Along each side of a treadmill's belt something must cover the belt's moving edge, so that a shoe or lace can't get under it. It must also show the walker where the belt ends.

Datum: the belt's middle line and top face. The belt's edge is 290 out. Beside it a packed wooden ledge, from 294 to 315 out, has its top 1 mm above the belt; it takes wood screws. Platform covers begin at 322. The belt must stay open for 560 across. Lengthwise there are 1,399 between the plates over the two rollers.

The walker, 135 kg, will tread on the inner edge, with a shoe that bears over some 100 mm. The part mustn't touch the belt then. Toes catch on anything more than 5 above the belt. Volume is 120 a year, left and right together.

Covering from 280 to 315 makes the strip 35 wide: it laps the belt by 10 and overhangs its ledge by 14. Treading on the very edge, 1,325 N over 100 mm bends it with 124 MPa, which 3 mm of aluminium 5052 bears, and pushes it down 0.08 mm where it is held fast to the ledge.

It is a flat laser-cut piece, 1,395 long, which leaves 2 at each end. Sixteen countersunk holes, 86 apart, lie on the ledge's middle, 10.5 from the outer edge, so no screw head stands up under a shoe. They are symmetric about the middle, and the strip turned end for end fits the other side. Black powder coating marks the belt's border.

With only four wood screws, 430 apart, the strip would touch the belt when it is trodden on. The tread tips it over the ledge's inner edge with 1,325 x 14 = 18,550 N mm, and only the screws hold it down. Midway between two of those four it would twist by 0.23 rad, which takes its edge down some 3 mm where 1 is free. Beside a screw it pulls with 18,550 / 10.5 = 1,770 N, more than a 3 mm wood screw holds in the ledge's MDF.

So the strip has 16 holes. They are 4.8 wide and countersunk to 8.96, for M4 x 35 screws that go through the ledge's packer and its 25 mm board into T-nuts, sunk flush in the board's underside. The deck's designer is asked to drill packer and board to match, to fit the T-nuts, and to make the packer 5 thick instead of 4. That leaves 2 free over the belt and puts the strip's top 5 above it, the most that toes allow. The strip's own twist and bending then take its edge down 0.6 at most, and the rest is for the board's give.

CAD program (CadQuery, mm):

```python
"""Edge strip."""

import cadquery as cq

SUNK_HOLE, SUNK_HEAD = 4.8, 8.96  # for ISO 10642 M4
BELT_FROM, BELT_TO = 611, 2010  # the open stretch
STRIP_W = 35
STRIP_T = 3
STRIP_PITCH = 86  # much wider apart, a tread would twist the edge down onto the belt
STRIP_COUNT = 16
PACKER_W = 21

STRIP_SCREW_X = [(BELT_FROM + BELT_TO) / 2 + (k - (STRIP_COUNT - 1) / 2) * STRIP_PITCH for k in range(STRIP_COUNT)]
STRIP_FROM = BELT_FROM + 2
STRIP_TO = BELT_TO - 2
STRIP_HOLES = [(x - STRIP_FROM, 0) for x in STRIP_SCREW_X]


def make_edge_strip():
    """About its screws' line; turned end for end, it serves the other side."""
    return (
        cq.Workplane("XY")
        .box(STRIP_TO - STRIP_FROM, STRIP_W, STRIP_T, centered=False)
        .translate((0, PACKER_W / 2 - STRIP_W, -STRIP_T))
        .pushPoints(STRIP_HOLES)
        .cskHole(SUNK_HOLE, SUNK_HEAD, 90)
    )


result = make_edge_strip()
```
